When a driverless vehicle's laser scanner is taken out, it should go back facing the same way, so that the vehicle needn't be taught its track again. This seat stays on the scanner and goes on to a fixed stand.

Datum: the scanner's centre, on the stand's top; x across, y forward, mm.

- Stand: 4 mm steel, top 140 x 80. M4 threads at (±53, ±28), holes of 4.1 at (±53, 0).
- Scanner: housing 80 x 80, 0.8 kg, with M5 threads 8 deep in its underside at (±30, ±30). Its underside may lie 8 to 15 above the stand.
- The seat's fixings to the stand must be reached from above with the scanner in place.
- Dry halls; 200 needed a year.

Repeatable heading calls for dowels, and for dowel holes true to the scanner's own holes. I mill the seat from 6061 and make both sets from below in one clamping: two reamed 4 mm holes, 106 mm apart, and four 5.5 mm holes on a 60 mm square. The dowels are pressed into the seat and slip into the stand.

The scanner's screws come from below. Their heads are countersunk, so that the seat lies flat on the stand. At 10 mm thickness an M5 x 16 screw reaches 6 mm into the scanner's 8 mm threads.

The plate is 130 x 80 mm. Its ends stand 25 mm out beside the housing, and there the four M4 screws go down at x ±53. A 7 mm screw head leaves 9.5 mm to the housing, enough for a key from above. The corners are rounded at 6 mm.

The part in FreeCAD (millimetres):

```python
"""Scanner seat."""

import FreeCAD as App
import Part
from FreeCAD import Vector

CLEAR = {3: 3.4, 4: 4.5, 5: 5.5, 6: 6.6}  # clearance holes, ISO 273
SINK = 2.24  # countersink across, in screw diameters, ISO 10642
LEAD_IN = 0.4
DOWEL = 4
SCANNER_W = 80
SCANNER_HOLES = 60
SEAT_W = 130
SEAT_T = 10
SEAT_R = 6
SEAT_HOLES_X = 53
SEAT_HOLES_Y = 28


def countersunk(x, y, radius, sink_radius):
    """A through hole with a 90 degree countersink in the underside."""
    depth = sink_radius - radius
    hole = Part.makeCylinder(radius, SEAT_T, Vector(x, y, 0))
    sink = Part.makeCone(sink_radius, radius, depth, Vector(x, y, 0))
    return hole.fuse(sink)


seat = Part.makeBox(SEAT_W, SCANNER_W, SEAT_T, Vector(-SEAT_W / 2, -SCANNER_W / 2, 0))
corners = [e for e in seat.Edges if e.BoundBox.ZLength > SEAT_T / 2]
seat = seat.makeFillet(SEAT_R, corners)

holes = []
for x in (-SEAT_HOLES_X, SEAT_HOLES_X):
    for y in (-SEAT_HOLES_Y, SEAT_HOLES_Y):
        holes.append(Part.makeCylinder(CLEAR[4] / 2, SEAT_T, Vector(x, y, 0)))
for x in (-SEAT_HOLES_X, SEAT_HOLES_X):
    holes.append(countersunk(x, 0, DOWEL / 2, DOWEL / 2 + LEAD_IN))
for x in (-SCANNER_HOLES / 2, SCANNER_HOLES / 2):
    for y in (-SCANNER_HOLES / 2, SCANNER_HOLES / 2):
        holes.append(countersunk(x, y, CLEAR[5] / 2, SINK * 5 / 2))

result = seat.cut(holes).removeSplitter()
Part.show(result)
```
